A watch's hour hand is driven at a quarter of the speed of an intermediate arbor, and this is the pinion on that arbor. The hour wheel has 48 teeth of module 0.15 with a profile shift of -0.3, and its axis is 4.5 mm away. Heights are from the shoulder on the arbor's hub. The hub's seat is 1.02 across and ends at 0.65; another piece, 0.25 thick, fills its lower part. The hour wheel lies from 0.32 to 0.67. It only carries the hour hand. Twenty are needed a year, and the finest gear hob in the shop is module 0.3.

Four to one against 48 teeth means 12 leaves. A profile shift of +0.3 answers the wheel's -0.3, so the centres stay at 0.15 x 30 = 4.5. It also thickens the leaves at their roots and moves the root circle out to 1.52, which leaves 0.26 of metal round the 1.0 bore.

The pinion is 0.4 thick and fills the rest of the seat. It overlaps the hour wheel by 0.33 of that wheel's 0.35.

Module 0.15 is too fine for the hob. I cut the whole outline by laser from spring steel strip, in one thickness, and polish the flanks. The hub stays a separate turned piece, and the pinion is pressed on it.

CAD program (CadQuery, mm):

```python
"""Minute pinion. z = 0 is its lower face, 0.25 above the shoulder on the hub."""

from math import acos, cos, degrees, pi, radians, sin, tan
import cadquery as cq


def polar(r, angle):
    return r * cos(radians(angle)), r * sin(radians(angle))


PRESSURE, BACKLASH = radians(20), 0.02
FINE = 0.15
P12 = (12, 0.3, FINE)


def tip(gear):
    return gear[2] * (gear[0] / 2 + gear[1] + (0.8 if gear[0] < 9 else 1))


def root(gear):
    return gear[2] * (gear[0] / 2 + gear[1] - 1.25)


SPRING_T = 0.4
SEAT = 1


def teeth(gear):
    """Involute teeth, the first one on +x."""
    count, shift, module = gear
    pitch = module * count / 2
    base = pitch * cos(PRESSURE)
    low, high = max(base, root(gear)), tip(gear)
    middle = (low + high) / 2

    def flank(r, side, k):
        roll = acos(min(1, base / r))
        half = (module * (pi / 2 + 2 * shift * tan(PRESSURE)) - BACKLASH) / (2 * pitch) + tan(PRESSURE) - PRESSURE - tan(roll) + roll
        return polar(r, 360 * k / count + side * degrees(half))

    outline = cq.Workplane("XY").moveTo(*flank(root(gear), -1, 0))
    for k in range(count):
        if k:
            outline = outline.lineTo(*flank(root(gear), -1, k))
        outline = (
            outline
            .lineTo(*flank(low, -1, k))
            .threePointArc(flank(middle, -1, k), flank(high, -1, k))
            .lineTo(*flank(high, 1, k))
            .threePointArc(flank(middle, 1, k), flank(low, 1, k))
            .lineTo(*flank(root(gear), 1, k))
        )
    return outline.close()


gear = P12
t = SPRING_T
bore = SEAT

result = (
    teeth(gear)
    .extrude(t)
    .faces(">Z")
    .workplane(origin=(0, 0, 0))
    .hole(bore)
)
```
